A robot joint uses a frameless motor behind a hollow reducer. This part houses the stator and supports the rotor shaft's rear bearing and the brake. Heights are from the reducer's rear face.

- Reducer: Ø90 spigot 2.5 mm high, and six M5 threads on a Ø114 circle.
- Stator: Ø90, from 3 to 48, bonded in, with an air gap of 0.7 mm to the rotor. Its windings need 3 mm free at each end.
- A Ø12 socket on the stator, 37 mm off the axis, must reach out at the rear.
- Bearing: 35 × 47 × 7, from 53 to 60.
- Brake: Ø96, seated at 60, held by three M4 screws on Ø80.
- Peak motor torque 10 N m, brake torque 8 N m.
- The motor's heat has to leave through this part.
- The whole drive goes in through a Ø136 bore.
- 30 a year.

Stator and bearing must share one axis, or the rotor's 0.7 mm air gap becomes uneven. A cup turned from 6061-T6 has both seats in one piece, and aluminium carries the heat to the reducer.

The bore is Ø90 and fits over the reducer's spigot, so the same diameter centres the cup and holds the stator. A 1 mm step at 48 mm stops the stator and keeps the windings off the floor. The glued area is π × 90 × 45 = 12,700 mm², so 10 N m gives under 0.02 N/mm².

The wall is 4 mm. The foot flange is Ø128 and 5 mm thick, small enough for the Ø136 bore. The floor is 9 mm thick: 7 mm for the bearing and 2 mm for the lip behind it. Three M4 threads go through it for the brake, and a Ø13 hole lets the stator's socket out.

CAD program (build123d, mm):

```python
"""Roll motor cup."""

import functools
import math
from typing import NamedTuple
from build123d import *

class Holes(NamedTuple):
    """Like holes whose mouths look along way, in the face at that level. Points are on the other two axes, in the order x, y, z."""
    kind: str  # clear, tapped, reamed, drilled or bored
    way: str
    level: float
    points: list
    d: float
    depth: float
    through: bool = False
    sink: float = 0
    sink_d: float = 0


def clear(way, level, points, d, depth, sink=0, sink_d=0):
    return Holes("clear", way, level, points, d, depth, True, sink, sink_d or COUNTERBORE[d])


tapped, reamed, drilled, bored = (functools.partial(Holes, kind) for kind in ("tapped", "reamed", "drilled", "bored"))


def polar(r, angle, centre=(0, 0)):
    return centre[0] + r * math.cos(math.radians(angle)), centre[1] + r * math.sin(math.radians(angle))


def ring(count, r, start=0, centre=(0, 0)):
    return [polar(r, start + 360 * k / count, centre) for k in range(count)]


PITCH = {3: 0.5, 4: 0.7, 5: 0.8, 6: 1, 8: 1.25, 10: 1.5, 12: 1.75, 16: 2, 20: 2.5}
CLEARANCE = {3: 3.4, 4: 4.5, 5: 5.5, 6: 6.6, 8: 9, 10: 11, 12: 13.5, 16: 17.5, 20: 22}
COUNTERBORE = {3: 6.5, 4: 8, 5: 10, 6: 11, 8: 15, 10: 18, 12: 20, 16: 26, 20: 33}
WAYS = {"+X": (1, 0, 0), "-X": (-1, 0, 0), "+Y": (0, 1, 0), "-Y": (0, -1, 0), "+Z": (0, 0, 1), "-Z": (0, 0, -1)}
CENTRE = [(0, 0)]
LEAD_IN = 0.5
DRILL_POINT = 0.3  # of the diameter


class Drive(NamedTuple):
    """A coaxial joint drive. z runs from the reducer's output face back to the encoder; sizes named _r are radii."""
    out_r: float
    out_long: float
    flange_r: float
    flange: tuple
    body_r: float
    reducer_long: float
    input_r: float
    input_seat_r: float
    input_seat_long: float
    tube_r: float
    bore_r: float
    stator_r: float
    stator_long: float
    rotor_r: float
    rotor_seat_r: float
    cup_r: float
    cup_floor: float
    bearing: tuple  # bore, outside, width
    brake_r: float
    brake_long: float
    ring_r: float
    post: tuple  # the stator's socket: from the axis, radius
    case_holes: Holes
    out_holes: tuple

    @property
    def stator(self):
        return self.reducer_long + WINDING_GAP, self.reducer_long + WINDING_GAP + self.stator_long

    @property
    def cup_end(self):
        return self.stator[1] + WINDING_GAP + self.cup_floor

    @property
    def brake_end(self):
        return self.cup_end + self.brake_long

    @property
    def shaft_end(self):
        return self.brake_end + 1 + RING_LONG


WINDING_GAP = 3
RING_LONG = 6
CUP_FLANGE_R, CUP_FLANGE = 64, 5
OUTPUT_PILOT_R, PILOT_DEEP = 22, 3
MAIN_CASE_BOLTS, MAIN_OUT_BOLTS = ring(18, 130), ring(12, 58)
ELBOW_CASE_BOLTS, ELBOW_OUT_BOLTS = ring(12, 101, 15), ring(10, 45, 18)
MAIN_RIM_BOLTS = [polar(84, sign * (22.5 + 27 * k)) for sign in (-1, 1) for k in range(6)]
MAIN_DOWEL, ELBOW_DOWEL, DOWEL_SEAT = [(-84, 0)], [(61, 0)], 16  # the pilot enters first and centres, the one dowel clocks, and the screws' friction takes the peak torque
ROLL_OUT_BOLTS = ring(12, 48, 15)
WRIST_CASE_BOLTS, WRIST_OUT_BOLTS, FLANGE_BOLTS = ring(12, 77, 15), ring(12, 51, 15), ring(8, 30, 22.5)
MAIN = Drive(out_r=100, out_long=28, flange_r=147, flange=(11, 40), body_r=118, reducer_long=85, input_r=42, input_seat_r=33, input_seat_long=24,
             tube_r=20, bore_r=22, stator_r=85, stator_long=36, rotor_r=61, rotor_seat_r=30, cup_r=100, cup_floor=12, bearing=(55, 72, 9),
             brake_r=75, brake_long=18, ring_r=35, post=(73, 9),
             case_holes=clear("-Z", 11, MAIN_CASE_BOLTS, 10, 29), out_holes=(tapped("-Z", 0, MAIN_OUT_BOLTS + MAIN_RIM_BOLTS, 12, 20), reamed("-Z", 0, MAIN_DOWEL, 12, DOWEL_SEAT)))
ELBOW = Drive(out_r=72, out_long=34, flange_r=110, flange=(22, 42), body_r=92, reducer_long=80, input_r=27, input_seat_r=21, input_seat_long=20,
              tube_r=11, bore_r=12.5, stator_r=45, stator_long=80, rotor_r=27, rotor_seat_r=19, cup_r=49, cup_floor=9, bearing=(35, 47, 7),
              brake_r=48, brake_long=22, ring_r=25, post=(37, 6),
              case_holes=tapped("+Z", 42, ELBOW_CASE_BOLTS, 8, 15), out_holes=(tapped("-Z", 0, ELBOW_OUT_BOLTS, 10, 18), reamed("-Z", 0, ELBOW_DOWEL, 12, DOWEL_SEAT)))
WRIST = ELBOW._replace(out_r=60, out_long=16, flange_r=85, flange=(2, 24), body_r=68, reducer_long=38, stator_long=28, brake_long=16,
                       case_holes=clear("-Z", 2, WRIST_CASE_BOLTS, 6, 22, 6.5),
                       out_holes=(tapped("-Z", 0, WRIST_OUT_BOLTS + FLANGE_BOLTS, 6, 11), bored("-Z", 0, CENTRE, 2 * OUTPUT_PILOT_R, PILOT_DEEP)))
ROLL = WRIST._replace(out_long=24, reducer_long=68, stator_long=45, out_holes=(tapped("-Z", 0, ROLL_OUT_BOLTS, 8, 16), WRIST.out_holes[1]))


def cup_holes(drive):
    if drive is MAIN:
        return clear("+Z", drive.cup_end, ring(6, 92.5, 30), 6, drive.cup_end - drive.reducer_long)
    return clear("+Z", drive.reducer_long + CUP_FLANGE, ring(6, 57, 30), 5, CUP_FLANGE)


def brake_holes(drive):
    return clear("+Z", drive.brake_end, ring(3, drive.brake_r - 8), 4, drive.brake_long, 4.5)


def cup_floor_holes(drive):
    return [tapped("+Z", drive.cup_end, brake_holes(drive).points, 4, drive.cup_floor, True),
            drilled("+Z", drive.cup_end, [(-drive.post[0], 0)], 2 * drive.post[1] + 1, drive.cup_floor, True)]


def facing(way, at=(0, 0, 0)):
    return Plane(at, x_dir=(0, 0, 1) if "X" in way else (1, 0, 0), z_dir=WAYS[way])


def mouths(holes):
    """A plane at each hole's mouth, looking out of it."""
    k = "XYZ".index(holes.way[1])
    return [facing(holes.way, (*point[:k], holes.level, *point[k:])) for point in holes.points]


def figure(points, plane=Plane.XY, inset=0, corner=0):
    """A sketch of lines and arcs."""
    with BuildSketch(plane) as sketch:
        with BuildLine():
            closed = list(points) + [points[0]] * (points[0] != points[-1])
            for before, point, after in zip(closed, closed[1:], closed[2:] + [None]):
                if len(point) == 3:
                    ThreePointArc(before, point[:2], after)
                elif len(before) == 2:
                    Line(before, point)
        make_face()
        if inset:
            offset(amount=-inset, kind=Kind.INTERSECTION)
        if corner:
            fillet(sketch.vertices(), corner)
    return sketch.sketch


def eased(points, size=LEAD_IN):
    """A turned section with its square outer corners chamfered."""
    corners = list(zip(points[-1:] + points[:-1], points, points[1:] + points[:1]))
    hand = math.copysign(1, sum(b[0] * c[1] - c[0] * b[1] for _, b, c in corners))
    section = []
    for a, b, c in corners:
        back, ahead = Vector(a[:2]) - Vector(b[:2]), Vector(c[:2]) - Vector(b[:2])
        square = len(a) == len(b) == len(c) == 2 and b[0] > 0 and hand * ahead.normalized().cross(back.normalized()).Z > 0.99
        if square and min(back.length, ahead.length) > 2.2 * size:
            section += [tuple(Vector(b) + way.normalized() * size)[:2] for way in (back, ahead)]
        else:
            section.append(b)
    return section


def turned(points, plane=Plane.XY, mode=Mode.ADD):
    """Revolves a section of (radius, height) points about the plane's normal."""
    revolve(figure(points, Plane(plane.origin, x_dir=plane.x_dir, z_dir=-plane.y_dir)), Axis(plane.origin, plane.z_dir), mode=mode)


def hole_section(holes):
    r, depth = (CLEARANCE[holes.d] if holes.kind == "clear" else holes.d) / 2, holes.depth
    mouth = [(holes.sink_d / 2, 0), (holes.sink_d / 2, -holes.sink), (r, -holes.sink)] if holes.sink else [(r, 0)]
    if holes.kind == "bored":
        mouth = [(r + LEAD_IN, 0), (r, -LEAD_IN)]
    floor = [(r, -depth), (0, -depth - DRILL_POINT * holes.d * (holes.kind == "drilled" and not holes.through))]
    if holes.kind in ("tapped", "reamed") and not holes.through:
        core, more = ((holes.d - PITCH[holes.d]) / 2, 3 * PITCH[holes.d]) if holes.kind == "tapped" else (round(holes.d) / 2 - 0.1, 0.5)
        floor = [(r, -depth), (core, -depth), (core, -depth - more), (0, -depth - more)]
    return [(0, 0), *mouth, *floor]


def cutters(*patterns):
    solids = []
    for holes in patterns:
        with BuildPart() as cutter:
            turned(hole_section(holes))
        solids += [mouth * cutter.solid() for mouth in mouths(holes)]
    return solids


def drill(*patterns):
    if patterns:
        add(cutters(*patterns), mode=Mode.SUBTRACT)


drive = ROLL

d, floor, seat_r = drive, drive.cup_end - drive.cup_floor, drive.bearing[1] / 2
foot = [(d.cup_r, d.reducer_long)] if d is MAIN else [(CUP_FLANGE_R, d.reducer_long), (CUP_FLANGE_R, d.reducer_long + CUP_FLANGE), (d.cup_r, d.reducer_long + CUP_FLANGE)]
with BuildPart() as cup:
    turned(eased([(d.stator_r, d.reducer_long), *foot, (d.cup_r, d.cup_end), (seat_r, d.cup_end), (seat_r, d.cup_end - d.bearing[2]), (seat_r - 1.5, d.cup_end - d.bearing[2]),
                  (seat_r - 1.5, floor), (d.stator_r - 1, floor), (d.stator_r - 1, d.stator[1]), (d.stator_r, d.stator[1])]))
    drill(cup_holes(d), *cup_floor_holes(d))

result = cup.part
```
